To change the work between centres, the operator of a grinding machine draws the tailstock's quill back 20 mm with a hand lever, against a spring that reaches 190 N. The lever turns about an upright 10 mm shoulder, 22.3 mm long under its head; a 10 mm pin in the quill stands 36 mm from this pivot, reaches 22 mm above the lever's seat, and moves square to the lever's rest position, in which a post 158 mm from the pivot supports it. Beyond the post an M10 handle rises outward at 28 degrees from a point 188 mm from the pivot, and is gripped 80 mm along its length with at most 40 N. Oil and grit settle here; 40 levers are made a year.

The grip lies 188 + 80 x cos 28° = 259 mm from the pivot. With the quill fully back the lever stands at 29 degrees, and the spring asks for 190 x 36 / (259 x cos² 29°) = 35 N, within the 40 N allowed.

The pin moves straight while the lever swings, so its distance from the pivot grows from 36 to √(36² + 20²) = 41.2 mm. A slot 18 mm long and 10.1 mm wide, starting 30 mm from the pivot, lets it slide, with at least 1 mm left at either end.

The bar is 22 mm high: it turns under the shoulder screw's head with 0.3 mm of play and ends level with the pin. It is 25.4 mm wide, which leaves 7.6 mm on each side of the slot, where the bending stress is only about 3 MPa.

The outer end is cut off at a slant, so that the handle's shoulder sits square on it. Straight C45 bar needs only milling, reaming and tapping, which suits 40 a year; it is blackened.

The model, in CadQuery:

```python
"""Quill lever.

The origin is on its underside, over the middle of the post; the pivot is at x = -158 and the quill's pin at x = -122.
"""

import math

import cadquery as cq

LEVER_X = 122
LEVER_ARM = 36  # from the pivot to the quill's pin; LEVER_X goes on from there to the post
LEVER_SOCKET = 16.5

HANDLE_RISE = 28
QUILL_HANDLE = cq.Plane(
    origin=(30, 0, 14),
    xDir=(0, 1, 0),
    normal=(math.cos(math.radians(HANDLE_RISE)), 0, math.sin(math.radians(HANDLE_RISE))),
)

lever = (
    cq.Workplane("XY")
    .box(LEVER_X + LEVER_ARM + 10 + 45, 25.4, 22, centered=(False, True, False))
    .translate((-LEVER_X - LEVER_ARM - 10, 0, 0))
)

# sloping end, square to the handle, and the handle's socket
lever = lever.cut(cq.Workplane(QUILL_HANDLE).circle(40).extrude(40))
lever = lever.cut(cq.Workplane(QUILL_HANDLE).circle(10 / 2).extrude(-LEVER_SOCKET))

# pivot bore
lever = lever.cut(
    cq.Workplane("XY").center(-LEVER_X - LEVER_ARM, 0).circle(10.03 / 2).extrude(22)
)

# slot for the quill's pin
lever = lever.cut(
    cq.Workplane("XY").center(3 - LEVER_X, 0).rect(18, 10.1).extrude(22).edges("|Z").fillet(4.9)
)

result = lever
```
